The output of a hobby servo: it takes the torque from the train and turns the user's horn. Heights are from the servo's underside.

- Driven by a bronze pinion: 11 teeth, module 0.5, 20 degrees, shift +0.4, 11.0 mm away, face 26.2 to 31.1. Reduction 3 to 1.
- A 14.9 mm wheel on that pinion's axis passes from 31.1 to 33.1, and a 16.1 mm one from 23.1 to 24.1. Case walls are 8.75 mm from this axis.
- Bearings: 6 x 12 x 3 from 33.6 to 36.6; 4 x 9 x 4 from 18.6 to 22.6.
- Horns: standard 25-tooth spline, 5.9 mm, top at 43.8; M3 x 8 screw.
- A potentiometer's 1.5 mm blade reaches up to 19.3 and must follow without side load.
- A 2 mm spring pin, 6 mm long, hangs below the wheel at 5.6 mm radius.
- 1.18 N m, plus a 159 N rod pull at 45.4.
- 100,000 yearly.

A wheel pressed onto a shaft would put the full 1.18 N m through another joint, so I make it in one piece. Free-cutting brass suits the many operations: turning in two set-ups, tapping, milling, hobbing, and a hollow rotary broach for the spline.

The wheel has 33 teeth, is 17.1 mm over the tips and 4.7 mm thick. Above it a 6.6 mm collar passes the neighbouring wheel by 0.26 mm and forms the upper bearing's shoulder. Below it a 5.2 mm shaft passes the 16.1 mm wheel by 0.37 mm.

The broach's edge needs somewhere to stop, so a round groove of 5.25 mm lies under the spline. It is the weakest section. With the thread inside, the rod bends it at about 86 MPa and the torque shears it at 46 MPa, which brass carries.

The lower stub is 4 mm and has a slot of 1.51 mm, open across its end. End play slides the blade in it without load; the potentiometer must be centred when fitted. The stop pin's hole leaves 0.8 mm to the tooth roots.

CAD program (CadQuery, mm):

```python
"""Output gear."""

import math
import cadquery as cq


class Gear:
    def __init__(self, module, teeth, shift, backlash, z, face):
        self.module, self.teeth, self.shift = module, teeth, shift
        self.backlash, self.z, self.face = backlash, z, face


class Bearing:
    def __init__(self, bore, outside, width, z):
        self.bore, self.outside, self.width, self.z = bore, outside, width, z


LEAD_IN = 0.3
PRESSURE_ANGLE = 20
OUTPUT_WHEEL = Gear(0.5, 33, -0.4, 0.01, 26, 4.7)
BREAK = 0.1
SPLINE_TEETH, SPLINE_D, SPLINE_ROOT_D, SPLINE_LAND = 25, 5.9, 5.3, 0.12
SHAFT_TOP = 43.8
SPLINE_GROOVE = 5.6, 39.8, 0.5  # diameter, lower side, width
RUN_OUT_D, RUN_OUT_Z, RUN_OUT_R = 5.25, 38.5, 0.5  # a round groove in which the rotary broach's one edge stops
THREAD_D, THREAD_PITCH, THREAD_L, TAP_DRILL_L, THREAD_MOUTH = 3, 0.5, 8, 9.5, 0.15  # takes the kit's M3 x 8 horn screw
UPPER_BEARING = Bearing(6, 12, 3, 33.6)  # MR126
LOWER_BEARING = Bearing(4, 9, 4, 18.6)  # 684ZZ
UPPER_TOP, LOWER_TOP = UPPER_BEARING.z + UPPER_BEARING.width, LOWER_BEARING.z + LOWER_BEARING.width
COLLAR_D = 6.6
STUB_D = 5.2
STUB_END = 17.6
SLOT_W, SLOT_DEPTH = 1.51, 2  # open across the stub's end: the potentiometer's blade slides in it, along and up
STOP_PIN_D = 2
STOP_PIN_R = 5.6


def lean(height, angle):
    return height * math.tan(math.radians(angle))


def mouth(d, z, down=False, size=LEAD_IN):
    """The lead-in of a hole that starts at z."""
    return cq.Solid.makeCone(
        d / 2 + size, d / 2 - 0.1, size + 0.1, cq.Vector(0, 0, z), cq.Vector(0, 0, -1 if down else 1)
    )


def turned(points):
    """A round piece, from the radii and heights of half its section."""
    return cq.Workplane("XZ").polyline(points).close().revolve(360, (0, 0), (0, 1))


def top(gear):
    return gear.z + gear.face


def tip_r(gear):
    return gear.module * (gear.teeth / 2 + 1 + gear.shift)


def root_r(gear):
    return gear.module * (gear.teeth / 2 - 1.25 + gear.shift)


def tooth_gaps(gear):
    """The involute gaps of a gear that has a tooth on +x."""
    angle, pitch_r = math.radians(PRESSURE_ANGLE), gear.module * gear.teeth / 2
    base_r, root, outer = pitch_r * math.cos(angle), root_r(gear), tip_r(gear) + 0.01
    tooth = gear.module * (math.pi / 2 + 2 * gear.shift * math.tan(angle)) - gear.backlash

    def flank(r, side):
        roll = math.acos(min(base_r / r, 1))
        half = math.pi / gear.teeth - tooth / (2 * pitch_r) - (math.tan(angle) - angle) + (math.tan(roll) - roll)
        return r * math.cos(half), side * r * math.sin(half)

    middle = (base_r + outer) / 2
    gap = (
        cq.Workplane("XY", origin=(0, 0, gear.z))
        .moveTo(*flank(root, -1))
        .lineTo(*flank(base_r, -1))
        .threePointArc(flank(middle, -1), flank(outer, -1))
        .lineTo(outer + gear.module, 0)
        .lineTo(*flank(outer, 1))
        .threePointArc(flank(middle, 1), flank(base_r, 1))
        .lineTo(*flank(root, 1))
        .close()
        .extrude(gear.face)
        .val()
    )
    return (
        cq.Workplane("XY")
        .polarArray(0, 180 / gear.teeth, 360, gear.teeth)
        .eachpoint(lambda loc: gap.moved(loc))
    )


def serration(tip_d, root_d, tip_land, root_land):
    """Corners of the 25 V-teeth, one of them on +x."""
    pitch, tip, root = 2 * math.pi / SPLINE_TEETH, tip_land / tip_d, root_land / root_d
    tooth = (tip_d, -tip), (tip_d, tip), (root_d, pitch / 2 - root), (root_d, pitch / 2 + root)
    return [(d / 2 * math.cos(k * pitch + a), d / 2 * math.sin(k * pitch + a)) for k in range(SPLINE_TEETH) for d, a in tooth]


wheel_r, spline_r, upper_r, lower_r = tip_r(OUTPUT_WHEEL), SPLINE_D / 2, UPPER_BEARING.bore / 2, LOWER_BEARING.bore / 2
gear = turned([
    (0, STUB_END), (lower_r - LEAD_IN, STUB_END), (lower_r, STUB_END + LEAD_IN), (lower_r, LOWER_TOP), (STUB_D / 2, LOWER_TOP),
    (STUB_D / 2, OUTPUT_WHEEL.z), (wheel_r, OUTPUT_WHEEL.z), (wheel_r, top(OUTPUT_WHEEL)),
    (COLLAR_D / 2, top(OUTPUT_WHEEL)), (COLLAR_D / 2, UPPER_BEARING.z), (upper_r, UPPER_BEARING.z), (upper_r, UPPER_TOP),
    (spline_r, UPPER_TOP + LEAD_IN), (spline_r, SHAFT_TOP - LEAD_IN), (spline_r - LEAD_IN, SHAFT_TOP), (0, SHAFT_TOP),
])
groove_d, groove_z, groove_w = SPLINE_GROOVE
gear = gear.cut(
    cq.Workplane("XY", origin=(0, 0, groove_z)).circle(SPLINE_D).circle(groove_d / 2).extrude(groove_w)
)
gear = gear.cut(
    cq.Workplane("XZ").moveTo(RUN_OUT_D / 2 + RUN_OUT_R, RUN_OUT_Z).circle(RUN_OUT_R).revolve(360, (0, 0), (0, 1))
)
gear = gear.cut(tooth_gaps(OUTPUT_WHEEL))
gear = gear.cut(
    cq.Workplane("XY", origin=(0, 0, RUN_OUT_Z))
    .circle(SPLINE_D)
    .polyline(serration(SPLINE_D, SPLINE_ROOT_D, SPLINE_LAND, SPLINE_LAND))
    .close()
    .extrude(SHAFT_TOP - RUN_OUT_Z)
)
# thread of the horn screw
drill_r = (THREAD_D - THREAD_PITCH) / 2
gear = gear.cut(turned([
    (0, SHAFT_TOP), (THREAD_D / 2, SHAFT_TOP), (THREAD_D / 2, SHAFT_TOP - THREAD_L), (drill_r, SHAFT_TOP - THREAD_L),
    (drill_r, SHAFT_TOP - TAP_DRILL_L), (0, SHAFT_TOP - TAP_DRILL_L - lean(drill_r, 20)),
]))
gear = gear.cut(mouth(THREAD_D, SHAFT_TOP, down=True, size=THREAD_MOUTH))
# slot for the potentiometer's blade, with its lead-in
half = [(SLOT_W / 2 + LEAD_IN, STUB_END), (SLOT_W / 2, STUB_END + LEAD_IN), (SLOT_W / 2, STUB_END + SLOT_DEPTH)]
gear = gear.cut(
    cq.Workplane("YZ")
    .polyline(half + [(-y, z) for y, z in reversed(half)])
    .close()
    .extrude(STUB_D / 2, both=True)
)
gear = gear.cut(cq.Workplane("XY").center(STOP_PIN_R, 0).circle(STOP_PIN_D / 2).extrude(SHAFT_TOP))
gear = gear.cut(mouth(STOP_PIN_D, OUTPUT_WHEEL.z, size=BREAK).translate(cq.Vector(STOP_PIN_R, 0, 0)))

result = gear
```
